This piece joins the front of a crusher's lower casing to its skid, under the steady shaking of stone being struck. From the skid's front end and centreline, the casing's front wall stands on it 126 to 138 mm back and the side walls 388 to 400 mm out, with sand falling freely inside them; the side walls run on to 15 mm bearing pads that start 295 mm back on the same deck. The deck is 1,200 mm wide, with a cross member's web 64 to 76 mm back and beam webs 524 to 536 mm out, and gussets stand on the piece in front of the wall, 130 and 390 mm either side of centre, and outside each side wall, 153 to 165 mm back. The works builds 60 a year, for outdoor use.

The side walls stand partly on this flange and partly on the bearing pads, so it has to be 15 mm thick like them. I cut it in one piece from S235 as a U, 292 mm long and 1,200 mm wide, open to the rear from 138 mm back and 388 mm either side of centre. One piece keeps the seat flat and needs no welds at the corners.

Nine M16 bolts in 17.5 mm holes hold it. Five stand in a row 35 mm back, which is 29 mm from the cross member's web, so a nut and spanner fit underneath. Four more are 565 mm out, again 29 mm from the beam webs. The outermost of the five, 431 mm out, clear the gussets by 35 mm from their centres.

The part in CadQuery (millimetres):

```python
"""Foot flange."""

import cadquery as cq

PLATE = 12
FLANGE = 15
M16_HOLE = 17.5
SKID_Y = 600
BEAM_W = 140
BEAM_Y = SKID_Y - BEAM_W / 2
HALF, LIP = 400, 60
INNER = HALF - PLATE
BOLT_Y = HALF + LIP / 2 + 1
FRONT_X = 126
FOOT_END = 292
ROW_Y = (-BOLT_Y, -260, 0, 260, BOLT_Y)
FOOT_ROW = [(35, y) for y in ROW_Y]
FOOT_SIDE = [(x, BEAM_Y + 35) for x in (35, 245)]


def mirrored(points):
    return [(x, i * y) for x, y in points for i in (-1, 1)]


def u_flange(x0, x1, y, x_in, y_in):
    return [(x0, -y), (x1, -y), (x1, -y_in), (x_in, -y_in), (x_in, y_in), (x1, y_in), (x1, y), (x0, y)]


outline = u_flange(0, FOOT_END, SKID_Y, FRONT_X + PLATE, INNER)
holes = FOOT_ROW + mirrored(FOOT_SIDE)

result = (
    cq.Workplane("XY")
    .polyline(outline)
    .close()
    .pushPoints(holes)
    .circle(M16_HOLE / 2)
    .extrude(FLANGE)
)
```
